Two equal plates, one above and one below, join a vertical swing sleeve to the bearing housing that carries a 600 kg pane. From the swing axis: the sleeve is 72 mm in diameter; the housing, 100 mm in diameter, lies square to it from 89 to 186 mm ahead; a drum's back plate has its face 162 mm ahead. The whole arm turns 90° each way between jaws 130 mm apart, past an upright web that is 84 mm wide and 50 mm behind the axis. The pane's weight acts 365 mm ahead, and with the axis lying level it and the 100 kg of drum, drive and cup frame bend the pair sideways with 2.4 kN·m. Yearly need: 400.

With the axis level, the load bends each plate in its own plane, where width counts most. The web allows less than 50 mm on either side of the axis once the arm is swung square, so the plate is 92 mm wide and rounded at the back, which leaves 4 mm.

It is laser cut from 8 mm S355. Just ahead of the sleeve each plate takes about 1.07 kN·m; with 8 × 92² / 6 = 11,300 mm³ that is 95 MPa. With the axis upright the plates work harder: across the open 53 mm between sleeve and housing each carries half of 6.9 kN, which bends it through its thickness with 3.45 × 53 / 2 = 91 N·m. On 92 × 8² / 6 = 981 mm³ that is 93 MPa, and the pair's push and pull, 18 kN on 736 mm², add 25. The sum is 118 MPa. The hardest case lies between the two: with the arm swung square and the axis tilted 39° from upright, both bendings meet at one edge of a plate, with 118 × cos 39° + 95 × sin 39° = 151 MPa. That is 43 % of the steel's yield strength. Laid on the housing, the pair measures 116 mm over its outer faces and clears the jaws by 7 mm on each side.

From 75 mm ahead, beyond the web's reach, the plate widens to 140 mm at the drum's back. That gives a longer weld where the arm meets the drum. The hole of 72.4 mm lets the sleeve slide through for welding.

The part in build123d (millimetres):

```python
"""Swing arm plate."""

from build123d import *

THIN = 8
SLEEVE = 72
ARM_HALF = 46
DRUM_SPAN = (162, 229)


def outline(*points):
    """A polygon; a third number rounds that corner."""
    face = Face(Wire.make_polygon([p[:2] for p in points]))
    for x, y, radius in (p for p in points if len(p) == 3):
        face = face.fillet_2d(radius, [face.vertices().sort_by_distance((x, y, 0))[0]])
    return face if face.normal_at().Z > 0 else -face


def holes(diameter, *places, depth=None):
    with Locations(*places):
        Hole(diameter / 2, depth)


WELD_GAP = 0.4

with BuildPart() as part:
    extrude(outline((-ARM_HALF, -ARM_HALF, ARM_HALF - 1), (ARM_HALF, -ARM_HALF, ARM_HALF - 1), (ARM_HALF, 75), (ARM_HALF + 24, DRUM_SPAN[0]), (-ARM_HALF - 24, DRUM_SPAN[0]), (-ARM_HALF, 75)), THIN)
    holes(SLEEVE + WELD_GAP, (0, 0))

result = part.part
```
